Each long side of a machine cabinet has two doors, which meet at this upright. It also props the upper rail. Datum: the middle of the opening; x runs along the cabinet, y inward from the rails' centre line, z up.

- The rails above and below are 50 × 50 × 3 mm S235 tube, 548 mm apart.
- The shut doors' edges stand at x ±27. They carry foam 3 mm thick, to be squeezed to 2.
- A steel stop, y −10 to 0, is welded to each side at mid-height.
- Each side carries a door switch, held by two M4 screws at y 5, z 181 and 219.
- A flat trim strip covers the outer face, held by M6 screws at z ±260.
- Load from the deck: at most 2700 N downward.
- The welded frame is powder coated; 80 pieces a year.

The doors set the width. Their edges stand at ±27 and the foam needs a gap of 2 mm, so the side faces belong at ±25. That is the rails' own 50 mm tube, and its outer face comes flush with theirs for the trim. S235 suits the welds to rails and stops.

Strength does not decide the wall. At the switch holes about 510 mm² of steel is left, and 2700 / 510 gives 5 N/mm².

The post is sawn to 548 mm and drilled in a jig. Once it is welded in, nobody can reach inside with a nut, and a 3 mm wall holds only three turns of an M6 thread. So the holes are made for blind rivet nuts: 9 mm for M6 and 6 mm for M4. Each has a 0.5 mm countersink, which sinks the nut's head so that trim and switches lie flat. The switch holes are in both sides, because a door closes against each. Until the nuts are set, the open holes also vent the tube.

The part in FreeCAD (millimetres):

```python
"""Centre post."""

import FreeCAD as App
import Part
from FreeCAD import Vector

BACK = Vector(0, 1, 0)
SIDES = (-1, 1)
RIVET_NUT_D = {4: 6, 6: 9}
RIVET_NUT_HEAD = 0.5


def pair(size):
    return (-size / 2, size / 2)


DECK_Z = 775
SKIN_T, DECK_T = 2, 10
TUBE = 50
TUBE_WALL = 3
TUBE_R = 5
FRAME_LOW, FRAME_TOP = 115, DECK_Z - SKIN_T - DECK_T
FRAME_H = FRAME_TOP - FRAME_LOW
OPENING_H = FRAME_H - 2 * TUBE
POST_TRIM_SCREWS = pair(520)
SWITCH_AT = (5, 200)
SWITCH_SCREWS = pair(38)


def block(x, y, z, r):
    """A box; each size is a width about zero, r rounds the upright edges."""
    box = Part.makeBox(x, y, z, Vector(-x / 2, -y / 2, -z / 2))
    upright = [e for e in box.Edges if e.BoundBox.ZLength > z / 2]
    return box.makeFillet(r, upright)


def seats(d, points, way, depth, lead):
    """Bores with a lead-in."""
    tools = []
    for p in points:
        tools.append(Part.makeCylinder(d / 2, depth, p, way))
        tools.append(Part.makeCone(d / 2 + lead, d / 2, lead, p, way))
    return tools


def rivet_nut_holes(m, points, way):
    return seats(RIVET_NUT_D[m], points, way, TUBE_WALL, RIVET_NUT_HEAD)


def square_tube(length):
    outer = block(TUBE, TUBE, length, TUBE_R)
    inner = block(TUBE - 2 * TUBE_WALL, TUBE - 2 * TUBE_WALL, length, TUBE_R - TUBE_WALL)
    return outer.cut(inner)


part = square_tube(OPENING_H)
cutters = rivet_nut_holes(6, [Vector(0, -TUBE / 2, z) for z in POST_TRIM_SCREWS], BACK)
for side in SIDES:
    points = [Vector(side * TUBE / 2, SWITCH_AT[0], SWITCH_AT[1] + z) for z in SWITCH_SCREWS]
    cutters += rivet_nut_holes(4, points, Vector(-side, 0, 0))
for cutter in cutters:
    part = part.cut(cutter)

result = part
Part.show(result)
```
